This is the rotating face of a hollow robot wrist, to which tools of up to 20 kg are screwed: they need a 62 h7 spigot 6 mm high, eight M4 threads on a 56 mm circle, and a 4 H7 pin hole at 27 mm radius midway between two of them. Behind the tool face, a lip seal for a 90 mm shaft sits at 8 to 14 mm and a 70 × 100 mm crossed roller bearing at 16 to 29 mm; a gear with a 50 mm centring bore, 5 mm deep, is held by eight M4 screws on a 60 mm circle and presses on the bearing's rear; the last 2 mm of its centring bore hold the collar of a cable liner. A gauge that sets the axis's zero needs a 4 mm hole, 5 mm deep, in the face 6 mm behind the tool face, at 40.5 mm radius and 157.5° anticlockwise from the pin hole, seen from the tool. A cable end 38 mm across must pass through, the drive peaks at 50 N m, spatter and damp reach the face, and 300 are needed a year.

The spigots and the seats for bearing and seal are round and share one axis, so the flange is turned in one piece and ground where the bearing and seal run. The tool spigot can't be painted without losing its fit, so the material is stainless 303, which also cuts well. But it is too soft for the seal land: it stays under about 20 HRC, and a lip seal near spatter wants 45, or the lip wears a groove and leaks. So the land is turned to 89.9 mm, hard-chromed with the rest of the flange masked, and plunge-ground to 90 mm. That leaves 0.05 mm of chrome, which is harder than 60 HRC. The model shows the finished size. The usual lead-in for such a lip takes 4.5 mm off the diameter at 30° or less, so it is at least 3.9 mm long. Here it would run 1.9 mm under the seal and leave only 0.25 mm of wall outside the gauge hole. The land's edges therefore keep chamfers of 0.3 mm. These can cut the lip, so the seal goes on over a thin tapered sleeve, at first and whenever it is renewed.

The bore is 44 mm, 3 mm clear of the cable's end all round. From the front the steps are the 62 mm spigot, a 90 mm seal land, a 78 mm shoulder and the 70 mm bearing seat. That seat is 12.8 mm long under a 13 mm bearing. The gear therefore bears on the ring and not on the flange, and the ring is always clamped. A short 50 mm spigot centres the gear.

The tool's own pattern sets one weak spot: the M4 threads on 56 mm leave only 1 mm of wall to the spigot's edge. A 4 mm hole in the seal land's front face takes a zeroing gauge.

CAD program (CadQuery, mm):

```python
"""Tool flange. Z points along its axis toward the tool; z = 0 is the wrist centre, and the tool face lies at z = 100."""

import math
import cadquery as cq

PITCH = {3: 0.5, 4: 0.7, 5: 0.8, 6: 1, 8: 1.25, 10: 1.5, 12: 1.75, 16: 2, 20: 2.5}  # ISO 261 coarse threads
FIT = 0.03  # comes off a spigot or shaft that slides into its seat
CLAMP_GAP = 0.2  # stays open behind a piece that clamps a bearing ring, so that a ring 0.1 under its width is still squeezed


def polar(r, angle):
    return r * math.cos(math.radians(angle)), r * math.sin(math.radians(angle))


def disc(d, z0, z1):
    """A step of the turned part."""
    return cq.Workplane("XY", origin=(0, 0, z0)).circle(d / 2).extrude(z1 - z0)


def face(level, way=1):
    """A workplane across the axis that looks up (1) or down (-1)."""
    return cq.Workplane(cq.Plane(origin=(0, 0, level), xDir=(1, 0, 0), normal=(0, 0, way)))


def tapped(part, plane, pcd, count, first, size, depth):
    """Cuts a circle of tapped holes, with the core drilled three pitches deeper than the thread."""
    core = round(size - PITCH[size] + 0.01, 1)
    return (
        part.copyWorkplane(plane)
        .polarArray(pcd / 2, first, 360, count)
        .cboreHole(core, size, depth, depth + 3 * PITCH[size])
    )


FLANGE_X = 100  # the wrist centre to the tool face
GAUGE = 5
FLANGE_BORE = 44  # clear for the torch cable and its end
GEAR_SEAT = 71 + CLAMP_GAP
EDGE = 0.3

# 62 h7 spigot, 6 high; the 90 seal land is turned to 89.9, hard-chromed and plunge-ground to size
flange = (
    disc(50 - FIT, 68, GEAR_SEAT).edges("<Z").chamfer(EDGE)
    .union(disc(70, GEAR_SEAT, 84).edges("<Z").chamfer(EDGE))
    .union(disc(78, 84, 85.5).edges("<Z").chamfer(EDGE))
    .union(disc(90, 85.5, 94).edges("%CIRCLE").chamfer(EDGE))
    .union(disc(61.98, 94, FLANGE_X).edges(">Z").chamfer(EDGE))
    .cut(disc(FLANGE_BORE, 68, FLANGE_X))
)
flange = flange.edges(cq.selectors.RadiusNthSelector(0)).chamfer(EDGE)  # both ends of the bore

flange = tapped(flange, face(FLANGE_X), 56, 8, 0, 4, 9)
flange = flange.copyWorkplane(face(FLANGE_X)).pushPoints([polar(27, 112.5)]).circle(4 / 2).cutBlind(-8)  # 4 H7
flange = tapped(flange, face(GEAR_SEAT, -1), 60, 8, 22.5, 4, 8)
flange = flange.copyWorkplane(face(94)).pushPoints([(0, -40.5)]).circle((GAUGE - 1) / 2).cutBlind(-5)

result = flange
```
